A cable chain follows a gantry, and its moving end needs a seat beside the crossbar's left end. Datum: x from the gantry's middle, y to the rear from the crossbar's back face, z from the chain's seat, up.

- Crossbar: flat back face ending at x = -262 and at z = -12.5 on top, with M4 threads at x = -248 and -218, z = -20.
- The chain's foot stands on top at z = 0. It covers x = -323.5 to -268.5 and y = 15 to 39, with two M4 screws at x = -311 and -281, y = 28. Their nuts go on from below.
- Load: 10 N of chain and cables, moving at 800 mm/s and stopping in 0.1 s.
- Cabinet wall at x = -385.
- The crossbar's motor lies behind it, from x = -272 to -202 and y = 1.5 to 41.5, with its top at z = -29. Its belt drive runs on to x = -301, with its top at z = -25.
- 60 a year.

The seat is level and the crossbar's face upright, so one bend joins them. I laser the blank from 4 mm 5052-H32, which takes a 4 mm inside radius, then tumble and anodise it.

The upright leg is 50 mm wide and 28 mm deep, which ends it 1 mm above the motor's top. Its two holes are 30 mm apart, and that spacing resists the chain's sideways pull.

The chain lies beyond the crossbar's end, so a wing runs out from the top to x = -326, just past the chain's foot. It begins at y = 14, clear of the bend, which ends at y = 8. The press therefore folds only the 50 mm over the leg, and the wing stays flat.

With 10 N at 38 mm from the leg, the 26 x 4 mm wing sees 380 / 69 = 5.5 MPa. The thickness is there for stiffness while the chain is jerked about.

CAD program (OpenSCAD, mm):

```openscad
// Chain bracket.

$fn = 96;
eps = 0.01;

CLEARANCE_4 = 4.5;  // M4

function around(size) = [-size / 2, size / 2];
function sum(v) = v * [for (i = v) 1];

BEAM_Y = 290;
WEB_T = 8;
LINK_P = 35;
CHAIN_HOLE = 29;
X_CHAIN_WIDTH = 55;
X_CHAIN_LOWER = 6;
X_CHAIN_BEND = 8;
X_CHAIN_UPPER = 5;
X_CHAIN_X = -296;  // the fixed end's pin
X_CHAIN_Y = 332;

// The slope of each link, from the first pin to the last.
chain_slopes = [for (k = [0 : X_CHAIN_LOWER + X_CHAIN_BEND + X_CHAIN_UPPER - 2])
    180 / X_CHAIN_BEND * max(0, min(k + 1 - X_CHAIN_LOWER, X_CHAIN_BEND))];
// From the first pin to the last, toward the bend.
chain_span = round(10 * sum([for (slope = chain_slopes) LINK_P * cos(slope)])) / 10;
chain_screws = around(X_CHAIN_WIDTH - 25);

X_BRACKET_T = 4;
X_BRACKET_R = 4;
X_BRACKET_DROP = 28;
X_BRACKET_LEG = [-258, -208];  // the leg's ends
X_BRACKET_WING = [-326, 14];   // the wing's end and its front edge
X_BRACKET_REACH = 40;
X_BRACKET_SCREWS = [for (x = [-248, -218]) [x, -20]];
X_FOOT_Y = X_CHAIN_Y - chain_span + CHAIN_HOLE;

t = X_BRACKET_T;

// The section of a bent sheet, with both arcs about one centre.
module bent_section(drop, reach, thickness, radius) {
    outer = radius + thickness;
    steps = $fn / 4;
    polygon(concat(
        [[0, -drop]],
        [for (i = [0 : steps]) let (a = 180 - 90 * i / steps)
            [outer + outer * cos(a), -outer + outer * sin(a)]],
        [[reach, 0], [reach, -thickness]],
        [for (i = [0 : steps]) let (a = 90 + 90 * i / steps)
            [outer + radius * cos(a), -outer + radius * sin(a)]],
        [[thickness, -drop]]
    ));
}

module clearance_hole() {
    translate([0, 0, -t - eps])
        cylinder(d = CLEARANCE_4, h = t + 2 * eps);
}

difference() {
    union() {
        // leg
        translate([X_BRACKET_LEG[0], 0, 0])
            rotate([90, 0, 90])
                linear_extrude(X_BRACKET_LEG[1] - X_BRACKET_LEG[0])
                    bent_section(X_BRACKET_DROP, X_BRACKET_REACH, t, X_BRACKET_R);
        // wing, run into the leg
        translate([X_BRACKET_WING[0], X_BRACKET_WING[1], -t])
            cube([X_BRACKET_LEG[0] - X_BRACKET_WING[0] + 1, X_BRACKET_REACH - X_BRACKET_WING[1], t]);
    }

    // screws
    for (p = X_BRACKET_SCREWS)
        translate([p[0], t, p[1]])
            rotate([-90, 0, 0])
                clearance_hole();

    // chain
    for (x = chain_screws)
        translate([X_CHAIN_X + x, X_FOOT_Y - BEAM_Y - WEB_T, 0])
            clearance_hole();
}
```
